- The crank turns on a robot's shoulder axis and pulls a rod that moves the elbow. It swings through 200°.
- Datum: the shoulder axis, and distances outward from the arm's middle plane.
- It is driven by a reducer's turning case: spigot 160 from 36 to 62, then a flange of 189 with sixteen M8 screws on a 175 circle.
- The rod's pin is parallel to the axis, 160 away. It sits in a steel bush 32.06 across, which enters the crank at 22 and is 51.5 long.
- The rod's eye reaches out to 17, and the turntable's cheek begins at 113. A cover lies 111 below the axis.
- Loads: 1,960 Nm peak from the reducer, and up to 25 kN in the rod, centred at -2.
- The reducer's grease must stay in.
- 100 a year; no permanent moulds.

The rod pulls 50 mm to one side of the lever's middle, so the bush tries to tip in its hole. Over a 52 mm thick lever, 25 kN gives 15 MPa of plain pressure and about 87 MPa from tipping. That is near 100 MPa at the edge, which A356 in T6 can bear. The length of the hole matters more than the alloy.

A sand casting makes hub and lever in one piece. The hub is a cup of 218 mm, and its 8 mm floor closes the grease room. The reducer sits in bores of 160 and 191 mm, with sixteen M8 threads in the thick ring round the smaller bore. The lever tapers from a radius of 70 mm at the axis to 32 mm round the pin.

Hub and pin hole are bored in one set-up, which keeps them parallel. Two cast lugs hold the piece for that and are milled off last, leaving two flats.

The part in CadQuery (millimetres):

```python
"""Crank."""

import math
import cadquery as cq

LEAD_IN = 0.5      # chamfer on shaft ends, spigots and seats
DRAFT = 1.2        # degrees, on cast faces


def polar(r, angle, centre=(0, 0)):
    return centre[0] + r * math.cos(math.radians(angle)), centre[1] + r * math.sin(math.radians(angle))


def circle_of(d, count, start=0, centre=(0, 0)):
    return [polar(d / 2, start + 360 * k / count, centre) for k in range(count)]


CRANK = 160
HUB_D, HUB_IN, HUB_FLOOR, HUB_SEAT, HUB_OUT = 218, 22, 30, 62, 110
RV_END = 36
RV_CASE_BOLTS = circle_of(175, 16, 11.25)
HUB_SEAT_D, HUB_BORE_D = 191, 160
LEVER_R, LEVER_END_R, LEVER_T, BUSH_D = 70, 32, 52, 32
LUG_ANGLE, LUG_FLAT = -45, HUB_D / 2 - 1


def wrap():
    """The outline that a band takes round the two ends of the lever, given anticlockwise."""
    end = (CRANK, 0)
    angle = math.degrees(math.acos((LEVER_R - LEVER_END_R) / CRANK))
    return (
        cq.Workplane("XY", origin=(0, 0, HUB_IN))
        .moveTo(*polar(LEVER_END_R, -angle, end))
        .threePointArc((CRANK + LEVER_END_R, 0), polar(LEVER_END_R, angle, end))
        .lineTo(*polar(LEVER_R, angle))
        .threePointArc((-LEVER_R, 0), polar(LEVER_R, -angle))
        .close()
    )


def crank_body():
    hub = cq.Workplane("XY", origin=(0, 0, HUB_IN)).circle(HUB_D / 2).extrude(HUB_OUT - HUB_IN, taper=DRAFT)
    return hub.union(wrap().extrude(LEVER_T, taper=DRAFT))


lug_flats = (
    cq.Workplane("XY")
    .polarArray(LUG_FLAT, LUG_ANGLE, 360, 2)
    .box(2, 40, HUB_OUT, centered=(False, True, False))
)

# Seats of H7, each with its lead-in.
hub_bore = (
    cq.Workplane("XZ")
    .polyline([
        (0, HUB_OUT),
        (HUB_SEAT_D / 2 + LEAD_IN, HUB_OUT),
        (HUB_SEAT_D / 2, HUB_OUT - LEAD_IN),
        (HUB_SEAT_D / 2, HUB_SEAT),
        (HUB_BORE_D / 2 + LEAD_IN, HUB_SEAT),
        (HUB_BORE_D / 2, HUB_SEAT - LEAD_IN),
        (HUB_BORE_D / 2, HUB_FLOOR),
        (0, HUB_FLOOR),
    ])
    .close()
    .revolve(360, (0, 0), (0, 1))
)

crank = crank_body().cut(lug_flats).cut(hub_bore)

# bush seat
crank = (
    crank.copyWorkplane(cq.Workplane("XY", origin=(CRANK, 0, HUB_IN + LEVER_T)))
    .hole(BUSH_D)
    .faces("<Z")
    .edges("%CIRCLE")
    .edges(cq.selectors.RadiusNthSelector(0))
    .chamfer(LEAD_IN)
)

# M8 for the reducer's case, 18 deep
crank = (
    crank.copyWorkplane(cq.Workplane("XY", origin=(0, 0, HUB_SEAT)))
    .pushPoints(RV_CASE_BOLTS)
    .cboreHole(6.8, 8, 18, 20.5)
)

# For flush plugs, DIN 906 M8 x 1. The crank has only the inlet; the grease leaves on the reducer's fixed side
crank = crank.copyWorkplane(cq.Workplane("ZX", origin=(0, HUB_D / 2, RV_END))).cboreHole(7, 8, 10, 30)

# zero mark
crank = crank.copyWorkplane(cq.Workplane("YZ", origin=(HUB_D / 2 - 1.5, 0, HUB_OUT - 4))).hole(3, 1.5)

result = crank
```
